- Turns a link's push into the swing of a toy claw's jaw.
- Datum: the pivot on the frame, (0, 0). Here the crank turns through 74° on a journal 2.6 mm across and 2.2 mm long.
- Elbow pin at (13.9, −1.2), where the driving link arrives with 11 N.
- Heel pin at (15.3, −24.7), which carries the jaw and about 12 N.
- The crank must grip both of these pins by their 2.0 mm shanks, which are knurled there to 2.1 mm over the crests. Link and jaw lie above it, collars below.
- The claw's two sides are mirror images; 100,000 cranks a year cover both.
- Frame and links are 2 mm basswood plywood.

The three pins ask for an L. In solid wood one arm would always have short grain; plywood avoids that, and the 2 mm sheet of the adjoining parts fits the 2.2 mm journal. It is laser cut, and being flat it serves both sides when turned over.

The pivot hole is 2.8 mm and runs free. The elbow and heel holes are 1.9 mm and grip. Arms 5.7 mm wide leave 1.45 mm of wood beside the pivot hole.

The inner corner has a 5 mm radius, the outer one 3 mm. The elbow hole lies in this widest part, with at least 3 mm of wood all round. Even if the whole 12 N acted across the long arm, its root would see 12 × 21.9 / 10.8 mm³ = 24 MPa.

The model, in build123d:

```python
"""Crank. The short arm runs along x from the pivot, the long arm square to it."""

from build123d import *

SHEET = 2  # basswood plywood, sanded to this or up to 0.1 over
PIN_D = 2
JOURNAL_D = 2.6
RUN_HOLE_D = JOURNAL_D + 0.2
GRIP_HOLE_D = PIN_D - 0.1  # in wood and collar, 0.2 tight on the crests of the knurl
CORNER_R = 3
LINK_W, LINK_END, LINK_R = 5.7, 2.8, 2
CRANK_SHORT, CRANK_LONG, CRANK_INNER_R = 15.3, 24.7, 5
CRANK_ELBOW = (13.9, -1.2)


def corners(sketch, *points):
    return [sketch.vertices().sort_by_distance((x, y, 0))[0] for x, y in points]


half = LINK_W / 2
outer, inner = (CRANK_SHORT + half, half), (CRANK_SHORT - half, -half)
ends = [(-LINK_END, half), (-LINK_END, -half), (inner[0], -CRANK_LONG - LINK_END), (outer[0], -CRANK_LONG - LINK_END)]
with BuildPart() as crank:
    with BuildSketch() as plan:
        Polygon(*ends[:2], inner, *ends[2:], outer, align=None)
        fillet(corners(plan, *ends), LINK_R)
        fillet(corners(plan, outer), CORNER_R)
        fillet(corners(plan, inner), CRANK_INNER_R)
    extrude(amount=SHEET)
    Hole(RUN_HOLE_D / 2)  # at the base
    with Locations(CRANK_ELBOW, (CRANK_SHORT, -CRANK_LONG)):
        Hole(GRIP_HOLE_D / 2)

result = crank.part
```
